Two of these rods, 60,000 a year, connect the moving jaw of a phone clamp to its springs. Starting from the underside of the rod's head with the clamp shut, a spring of 6.4 mm outside and 5.4 mm inside diameter fills the first 58.7 mm, a guide wall 2.7 thick with a 3.66 mm hole follows, and the jaw can grip the rod from 61.5 to 65.9 mm. The head slides in a channel 6.9 mm square, and the jaw must stop after 44 mm of travel, before the spring goes solid at about 11.5 mm; each rod then pulls with 9.4 N, and the phone adds a bending moment of 78 N mm.

The rod is spring seat, guide and end stop at once. A head 6.6 mm across and 1 thick pushes the spring and runs in the channel with 0.3 mm of play. Next to it a shoulder 4.8 mm across fits inside the spring and keeps it straight.

The shoulder is 14.7 mm long, which is 58.7 less the 44 mm of travel. It meets the guide wall at full opening while the spring still has about 3 mm left, so a hard pull is stopped by the shoulder and not by closed coils.

The 3.5 mm shank runs in the 3.66 mm hole. The 78 N mm bends it with 19 MPa, little for steel. Total length under the head is 65.9 mm, and the tip is knurled to hold in the jaw.

Stepped round shapes like this are headed from wire with almost no waste, and zinc keeps the sliding surface from rusting.

The part in FreeCAD (millimetres):

```python
"""Jaw rod."""

import FreeCAD as App
import Part
from FreeCAD import Vector

HOUSING_END = -26.5
END_WALL = 2.0
JAW_X = HOUSING_END - END_WALL
JAW_TRAVEL = 44.0
ROD_D, ROD_STOP_D, ROD_HEAD_D, ROD_HEAD, ROD_GRIP = 3.5, 4.8, 6.6, 1.0, 4.4
NOSE_L = 0.7
SPRING_L = 58.7
ROD_X, ROD_SEAT_X = HOUSING_END + SPRING_L, JAW_X - NOSE_L - 0.1
ROD_L, ROD_STOP_L = ROD_X - ROD_SEAT_X + ROD_GRIP, SPRING_L - JAW_TRAVEL
ROD_PROFILE = [(0, -ROD_HEAD), (ROD_HEAD_D / 2 - 0.3, -ROD_HEAD), (ROD_HEAD_D / 2, 0.3 - ROD_HEAD), (ROD_HEAD_D / 2, 0), (ROD_STOP_D / 2, 0),
               (ROD_STOP_D / 2, ROD_STOP_L - 0.3), (ROD_STOP_D / 2 - 0.2, ROD_STOP_L), (ROD_D / 2, ROD_STOP_L),
               (ROD_D / 2, ROD_L - 0.4), (ROD_D / 2 - 0.3, ROD_L), (0, ROD_L)]

# Along +z from under the head. Its shoulder guides the spring and stops the open jaw; its knurled tip is fast in the jaw
points = [Vector(x, 0, z) for x, z in ROD_PROFILE]
profile = Part.Face(Part.makePolygon(points + points[:1]))
part = profile.revolve(Vector(0, 0, 0), Vector(0, 0, 1), 360)

result = part
Part.show(result)
```
